- Holds the fixed ring of a pump's lower shaft bearing, which runs in the pumped water.
- Datum: underside of a 304 stainless vane plate with a 24 mm hole, to which the holder is welded; depths downward.
- Bearing ring: silicon carbide, 30.05 mm outside, 22 bore, 8 long; pressed in from below.
- Its journal turns with the shaft and extends from 1.5 above the datum to 22.5 below, where the impeller's back begins.
- Safety clip: flat, 0.5 thick, 31 mm outside when seated.
- It guides the shaft sideways under a light load and takes no thrust.
- Fitted at 20 °C, runs in water up to 70 °C.
- One per pump, 5,000 a year.

Carbide hardly grows with heat, and stainless does, so the press fit loosens as the water warms. Over 50 K the 30 mm bore gains about 13 × 10⁻⁶ × 50 × 30 = 0.02 mm on the ring. Of the 0.05 interference 0.03 is left, and the clip is there in case it slips.

304 welds to the vane plate without trouble, and a round part like this is turned from bar or tube. It is 35 mm outside and 13 long, which ends 9.5 above the impeller's back.

The 30 mm bore is cut from below and stops at a 1.5 mm shoulder with a 25 mm hole, so the ring is pressed home against a face. Below the ring is a 0.6 groove for the clip. Bore and groove are turned in one chucking. A 0.5 mm lead-in starts the brittle ring straight. The wall is 2.5, and 2 at the groove.

The model, in CadQuery:

```python
"""Bearing holder.

It is drawn with z = 0 at its lower end, 13 mm below the vane plate's underside, and z upward.
BAFFLE_Z (that underside), HOLDER_Z and BEARING_Z are heights from a level 32 mm below the plate.
"""

import cadquery as cq

BAFFLE_Z = 32
BEARING_D = 30
BEARING_L = 8
BEARING_Z = 22.5
HOLDER_D, HOLDER_Z, HOLDER_BORE, HOLDER_LEAD = 35, 19, 25, 0.5
CLIP_D = 31
CLIP_GROOVE = 0.6


def ring(outer, inner, height):
    return cq.Workplane("XY").circle(outer / 2).circle(inner / 2).extrude(height)


seat = BEARING_Z - HOLDER_Z
clip_groove = cq.Workplane("XY").workplane(offset=seat).circle(CLIP_D / 2).extrude(-CLIP_GROOVE)

result = (
    ring(HOLDER_D, HOLDER_BORE, BAFFLE_Z - HOLDER_Z)
    .faces("<Z")
    .workplane()
    .cskHole(BEARING_D, BEARING_D + 2 * HOLDER_LEAD, 90, depth=seat + BEARING_L)
    .cut(clip_groove)
)
```
